The torch of a welding robot turns on one crossed roller bearing, 60 by 90 by 13 mm, and this hub holds the bearing's inner ring from behind. Take the bearing's rear face as datum. The inner ring's face runs from 60 to 75 mm diameter. Behind it the housing leaves a recess 80 mm wide and 4 mm deep. In front, a gear with a 60 mm recess presses on the inner ring; the floor of that recess is 18.2 mm from the datum. Eight M3 screws on a 50 mm circle come through the gear. A 40 mm way for the torch cable must stay open. The tool loads the joint with about 10 N m in bending and 7.2 N m in twist, and 400 hubs are needed a year.

The bearing runs only as true as its seat, so seat and shoulder are turned in one chucking. C45 is stiff, holds M3 threads well and needs no hardening, because nothing rolls on it.

The seat is 59.99 mm across, a close sliding fit in the inner ring. The shoulder behind it is 68 mm wide and 3 mm thick. That supports the inner ring, stays inside its 75 mm edge and clears the recess floor by 1 mm.

The hub ends 18 mm from the datum, 0.2 mm short of the gear's recess floor. The screws therefore squeeze the bearing ring between shoulder and gear, and not the hub against the gear.

With a 40 mm bore the wall is 10 mm, and the M3 threads sit in its middle. Bending adds only 4 × 10 / (8 × 0.05) = 100 N to the worst screw.

CAD program (build123d, mm):

```python
"""Twist hub. Its z is the axis on which the torch turns; the bearing's rear face, the datum, lies at z = 31, and the gear is toward +z."""

import math
from dataclasses import dataclass, replace
from build123d import *

SHOULDER_X, SHOULDER_Z = 185, 595
ARM_LENGTH = 720
ELBOW_OFFSET = 165
FOREARM_LENGTH = 1091
ARM_LEAN, FOREARM_RISE, WRIST_BEND = 28, 35, 100
FLOOR = Location()
ARM = Pos(SHOULDER_X, 0, SHOULDER_Z) * Rot(0, -ARM_LEAN, 0)  # z runs from J2 to J3
ELBOW = ARM * Pos(0, 0, ARM_LENGTH) * Rot(0, ARM_LEAN - FOREARM_RISE, 0)  # on J3, x parallel to J4
FOREARM = ELBOW * Pos(0, 0, ELBOW_OFFSET)  # x is J4
WRIST = FOREARM * Pos(FOREARM_LENGTH, 0, 0) * Rot(0, WRIST_BEND, 0)  # y is J5, x is J6
WAY = {"+X": Vector(1, 0, 0), "-X": Vector(-1, 0, 0), "+Y": Vector(0, 1, 0), "-Y": Vector(0, -1, 0), "+Z": Vector(0, 0, 1), "-Z": Vector(0, 0, -1)}
CUT = Mode.SUBTRACT
MIDDLE = (0, 0)
LEAD = 0.5  # lead-in chamfer of seats and spigots
METRIC = {3: (0.5, 3.4, 5.5, 2.5, 6.5), 4: (0.7, 4.5, 7, 3, 8), 5: (0.8, 5.5, 8.5, 4, 10), 6: (1, 6.6, 10, 5, 11), 8: (1.25, 9, 13, 6, 15),
          10: (1.5, 11, 16, 8, 18), 12: (1.75, 13.5, 18, 10, 20), 14: (2, 15.5, 21, 12, 24), 16: (2, 18, 24, 14, 26)}


def point(axis, at, centre=MIDDLE):
    """The point at this height along an axis; centre gives the other two coordinates, in the order x, y, z."""
    both = list(centre)
    both.insert("XYZ".index(axis[-1]), at)
    return Vector(*both)


def polar(radius, angle, centre=MIDDLE):
    return centre[0] + radius * math.cos(math.radians(angle)), centre[1] + radius * math.sin(math.radians(angle))


def bolt_circle(d, count, first=0, centre=MIDDLE, spread=(0,)):
    """Evenly spaced places, or groups of places, on a circle."""
    return tuple(polar(d / 2, first + k * 360 / count + aside, centre) for k in range(count) for aside in spread)


def facing(way, at, centre=MIDDLE, turn=0):
    """The place of a part whose own z points this way."""
    return Plane(point(way, at, centre), x_dir=WAY["+Y" if "X" in way else "+X"], z_dir=WAY[way]).location * Rot(0, 0, turn)


@dataclass(frozen=True)
class Screws:
    """A set of like screws: the way their heads look, the face the heads bear on, their places, size, and the thickness they clamp."""
    name: str
    link: Location
    way: str
    at: float
    spots: tuple
    d: int
    length: float
    grip: float
    sink: float = 0
    kind: str = "ISO4762"
    on: Location = None  # a slanted face or a part in the link, if the places are given on that

    def heads(self):
        return [(self.on or FLOOR) * facing(self.way, self.at, spot) for spot in self.spots]

    def within(self, place):
        """The same screws in the frame of a part that stands at this place in the link."""
        return replace(self, on=place.inverse() * (self.on or FLOOR))

    @property
    def pitch(self):
        return METRIC[self.d][0]

    @property
    def core(self):
        return round(self.d - self.pitch + 0.01, 1)

    @property
    def thread_depth(self):
        return self.length - self.grip + 2 * self.pitch

    @property
    def drill_depth(self):
        return self.thread_depth + 2 * self.pitch


TOOL_X = 90
WRIST_BORE = 40
J6_BEARING_X = 31
HUB_END_X = 49
ON_J6 = facing("+X", 0)  # round pieces on J6 have the wrist's x as their z
FLANGE_SCREWS = Screws("Tool flange screw", WRIST, "+Z", 73, bolt_circle(50, 8), 3, 30, 73 - HUB_END_X, TOOL_X - 73, on=ON_J6)
TWIST_HUB_PROFILE = [(WRIST_BORE / 2 + LEAD, 28), (34, 28), (34, J6_BEARING_X), (29.995, J6_BEARING_X), (29.995, HUB_END_X - LEAD), (29.5, HUB_END_X), (WRIST_BORE / 2, HUB_END_X), (WRIST_BORE / 2, 28 + LEAD)]  # 60 h6


def outline(points):
    """A polygon; a third number at a corner is its radius."""
    runs = []
    for before, corner, after in zip([points[-1], *points], points, [*points[1:], points[0]]):
        here = Vector(*corner[:2])
        if len(corner) < 3 or not corner[2]:
            runs.append([here])
            continue
        back, on = (Vector(*before[:2]) - here).normalized(), (Vector(*after[:2]) - here).normalized()
        half = math.acos(back.dot(on)) / 2
        reach = corner[2] / math.tan(half)
        runs.append([here + back * reach, here + (back + on).normalized() * corner[2] * (1 / math.sin(half) - 1), here + on * reach])
    return closed(runs)


def closed(runs):
    """A face through corners and three-point arcs, with straight lines between them."""
    edges = []
    for run, following in zip(runs, [*runs[1:], runs[0]]):
        if len(run) == 3:
            edges.append(Edge.make_three_point_arc(*run))
        if (run[-1] - following[0]).length > 1e-6:
            edges.append(Edge.make_line(run[-1], following[0]))
    face = Face(Wire(edges))
    return face if face.normal_at().Z > 0 else -face


def spin(profile, place=FLOOR, mode=Mode.ADD):
    """Revolves a profile of (radius, height) about the z of a place."""
    add(place * Solid.revolve(Plane.XZ * outline(profile), 360, Axis.Z), mode=mode)


def drill(screws, profile):
    tool = Solid.revolve(Plane.XZ * outline(profile), 360, Axis.Z)
    add([head * tool for head in screws.heads()], mode=CUT)


def tap(*sets, through=0):
    """Tapped holes: blind, or through a wall of this thickness."""
    for s in sets:
        r, core, top = s.d / 2, s.core / 2, -s.grip
        blind = [(r, top - s.thread_depth), (core, top - s.thread_depth), (core, top - s.drill_depth), (0, top - s.drill_depth - core * math.tan(math.radians(20)))]
        drill(s, [(0, top + 1), (r, top + 1), *([(r, top - through), (0, top - through)] if through else blind)])


with BuildPart() as hub:
    spin(TWIST_HUB_PROFILE)
    tap(FLANGE_SCREWS.within(ON_J6))

result = hub.part
```
